- Holds the rear end of a fixed cable liner in a robot's elbow, together with the rubber clamp of the four leads that enter it.
- Datum: the outer face of the rear plate, on the liner's axis; depths run inward.
- Plate: a 60 mm bore, 3.3 mm deep, and two M4 threads 37.5 mm to either side of the axis.
- Liner: steel tube, 27 mm outside, 26 mm inside, ending 7 mm deep.
- Clamp: 32 mm across, 8.6 mm long. A flat steel keeper, under the same two screws, has to squeeze it.
- A tube of 43 mm bore turns round the liner at 3,270 rpm, starting 5 mm deep.
- A cover's wall stands 24 mm from the axis, parallel to the line of the screws.
- The leads twist 190° each way beyond the clamp, and must not touch steel edges. Motor plugs of 14 × 13 mm pass with the leads.
- 300 a year.

The leads work against this mouth every time the forearm turns, so I make it of acetal, turned from rod.

A 59.8 mm spigot centres it in the plate, under a flange 86 mm across and 3 mm thick that takes the screws. The clamp's pocket is 8 mm deep, so the keeper squeezes the clamp by 0.6 mm as it is screwed down.

Behind the pocket is a lip of 25.8 mm bore. That is slightly narrower than the liner's 26 mm, so the leads lean on acetal and not on the tube's cut end, yet it is still wide enough for a plug to pass beside the other leads. The liner presses into a seat 14 mm long behind the lip.

That neck is 38 mm across and clears the turning tube by 2.5 mm. One side of the flange and spigot is milled flat at 22 mm from the axis, 2 mm short of the cover's wall.

CAD program (build123d, mm):

```python
"""Liner mouth."""

import math
from collections import namedtuple
from build123d import *

LEAD = 0.5
CLEAR = {3: 3.4, 4: 4.5, 5: 5.5, 6: 6.6, 8: 9, 10: 11, 12: 13.5}  # clearance holes
Bearing = namedtuple("Bearing", "bore outer width")
B6810 = Bearing(50, 65, 7)
WRIST_HOLE = 32
BOX_REAR = 90
REAR_PLATE_T = 12
LINER_D = 27
LINER_LIP = 25.8
MOUTH_D = 86
MOUTH_T = 3
MOUTH_FLAT = 22
MOUTH_CIRCLE = 75
MOUTH_CLAMP_L = 8
DOWN = (Align.CENTER, Align.CENTER, Align.MAX)
WAYS = {"+X": (1, 0, 0), "-X": (-1, 0, 0), "+Y": (0, 1, 0), "-Y": (0, -1, 0), "+Z": (0, 0, 1), "-Z": (0, 0, -1)}


def facing(way, x=0, y=0, z=0):
    """A face at a point, looking that way. Its own x runs along X, or along Y if it looks along X."""
    return Plane((x, y, z), x_dir=(0, 1, 0) if "X" in way else (1, 0, 0), z_dir=WAYS[way])


def spots(face, points):
    return [Plane(face.from_local_coords((u, v, 0)), face.x_dir, face.z_dir) for u, v in points]


def raised(places, by):
    return [place.offset(by) for place in places]


def pocket(face, w, h, r, depth, over=0):
    extrude(face.offset(over) * outline(w, h, r), amount=-depth - over, mode=Mode.SUBTRACT)


def drilled(places, d, depth, over=0):
    with Locations(*raised(places, over)):
        Cylinder(d / 2, depth + over, align=DOWN, mode=Mode.SUBTRACT)


def outline(w, h, r):
    return shape_of([(u * w / 2, v * h / 2, r) for u, v in ((-1, -1), (1, -1), (1, 1), (-1, 1))])


def shape_of(points):
    """A face from corners (x, y), or (x, y, radius); a negative radius is a chamfer."""
    corners, points = points, []
    for before, p, after in zip(corners[-1:] + corners[:-1], corners, corners[1:] + corners[:1]):
        if len(p) == 3 and p[2] < 0:
            points += [tuple(a - (b - a) * p[2] / math.dist(p[:2], q[:2]) for a, b in zip(p[:2], q)) for q in (before, after)]
        else:
            points.append(p)
    if sum(a[0] * b[1] - b[0] * a[1] for a, b in zip(points, points[1:] + points[:1])) < 0:
        points = points[::-1]
    face = Face(Wire.make_polygon([p[:2] for p in points]))
    for x, y, r in (p for p in points if len(p) == 3):
        face = face.fillet_2d(r, [face.vertices().sort_by_distance((x, y, 0))[0]])
    return face if face.normal_at().Z > 0 else -face


def turned(profile, place=Plane.XY, mode=Mode.ADD):
    """Revolves corners (r, z) or (r, z, radius) about the z of a place."""
    revolve(place.location * (Plane.XZ * shape_of(profile)), axis=Axis(place.origin, place.z_dir), mode=mode)


LINER_END = BOX_REAR + REAR_PLATE_T + MOUTH_T - MOUTH_CLAMP_L - 2
MOUTH_SCREWS = [(0, side * MOUTH_CIRCLE / 2) for side in (-1, 1)]

seat, lip, spigot, end = LINER_D / 2 - 0.05, LINER_LIP / 2, (B6810.outer - 5) / 2 - 0.1, LINER_END - BOX_REAR - REAR_PLATE_T
cup, floor = WRIST_HOLE / 2, MOUTH_T - MOUTH_CLAMP_L
with BuildPart() as mouth:
    turned([(seat, end - 14, -1), (cup + 3, end - 14, -LEAD), (cup + 3, -3), (spigot, -3, -LEAD), (spigot, 0), (MOUTH_D / 2, 0), (MOUTH_D / 2, MOUTH_T, -LEAD),
            (cup, MOUTH_T, -LEAD), (cup, floor), (lip, floor, -LEAD), (lip, end), (seat, end)])
    pocket(facing("+Z", MOUTH_FLAT + 15, z=MOUTH_T), 30, MOUTH_D + 20, 7, MOUTH_T + 4)  # clear of the cover's wall
    drilled(spots(facing("+Z", z=MOUTH_T), MOUTH_SCREWS), CLEAR[4], MOUTH_T)

result = mouth.part
```
